The saw's battery slides up into a round well in the handle's foot. I need the lower housing of that battery. Heights are from its underside.

The cell pack is 36.8 mm square with 9.2 mm corner radii, and 50.8 mm high. Its top and bottom edges are rounded by 1 mm. A lid 50 mm across is glued on at 53.2 mm; its lip is 46.6 mm across and reaches 1.2 mm down inside. The well is 51 mm across. It has one keyway, 6 mm wide, which reaches 27.5 mm from the axis, and the battery must go in one way only. A door closes below, and its 52 mm recess comes up to 4.8 mm. A foam pad, 30 mm across, is glued underneath and pushes the battery up.

It is handled and may be dropped, but never steamed. Whatever surrounds lithium cells must be flame retardant. 2,000 a year.

At 2,000 a year a simple two-part mould suits this cup, and flame-retardant polycarbonate is tough enough for drops. The round wall and the floor are 1.6 mm, so that they cool evenly. Only the fin is thicker, 2.4 mm at the rim: it cools last and may leave a sink mark in the bore, which takes no room from the cells.

The outside is 50 mm at the rim, 0.5 mm clear of the well all round. It narrows downwards with 1 degree of draft, as the core does inside. That draft decides whether the cells fit. The bore is 46.8 mm at the rim but 46.8 - 2 x 51.6 x tan 1° = 45.0 at the floor. The pack measures 44.4 mm over its rounded corners, so it just stands there, and its 1 mm bottom edge clears the 0.6 mm radius round the floor. The inside height leaves it 0.8 mm.

A fin 2.4 mm wide reaches 26.8 mm from the axis and runs in the keyway. Turned any other way, it meets the well's wall. It stops 7.5 mm above the underside, because the door's recess is too narrow for it and reaches up to 4.8 mm.

The model, in CadQuery:

```python
"""Battery case."""

import math
import cadquery as cq

ROOF_Z = 62.5
BLOCK_T = 3
SPINE_DRAFT = 0.5
BATTERY_Z = 4.7
BATTERY_D = 50
WALL = 1.6
BATTERY_H = ROOF_Z - BLOCK_T - BATTERY_Z
FIN_W = 2.4
FIN_TIP = 26.8
FIN_Z = 7.5
MOULD_DRAFT, INSIDE_R = 1, 0.6


def drafted(d, start, end, radius):
    """A moulded round, d across at its start, narrower and rounded at its end."""
    end_d = d - 2 * abs(end - start) * math.tan(math.radians(MOULD_DRAFT))
    return (
        cq.Workplane("XZ")
        .polyline([(0, start), (d / 2, start), (end_d / 2, end), (0, end)])
        .close()
        .revolve(360, (0, 0), (0, 1))
        .faces("<Z")
        .edges()
        .fillet(radius)
    )


CASE_H = BATTERY_H - WALL

# the fin lets it into the well one way only
fin = (
    cq.Workplane(cq.Plane(origin=(0, 0, CASE_H), xDir=(1, 0, 0), normal=(0, 0, -1)))
    .center(0, -FIN_TIP / 2)
    .rect(FIN_W, FIN_TIP)
    .extrude(CASE_H - FIN_Z, taper=SPINE_DRAFT)
)

case = (
    drafted(BATTERY_D, CASE_H, 0, INSIDE_R + WALL)
    .union(fin)
    .cut(drafted(BATTERY_D - 2 * WALL, CASE_H, WALL, INSIDE_R))
)

result = case
```
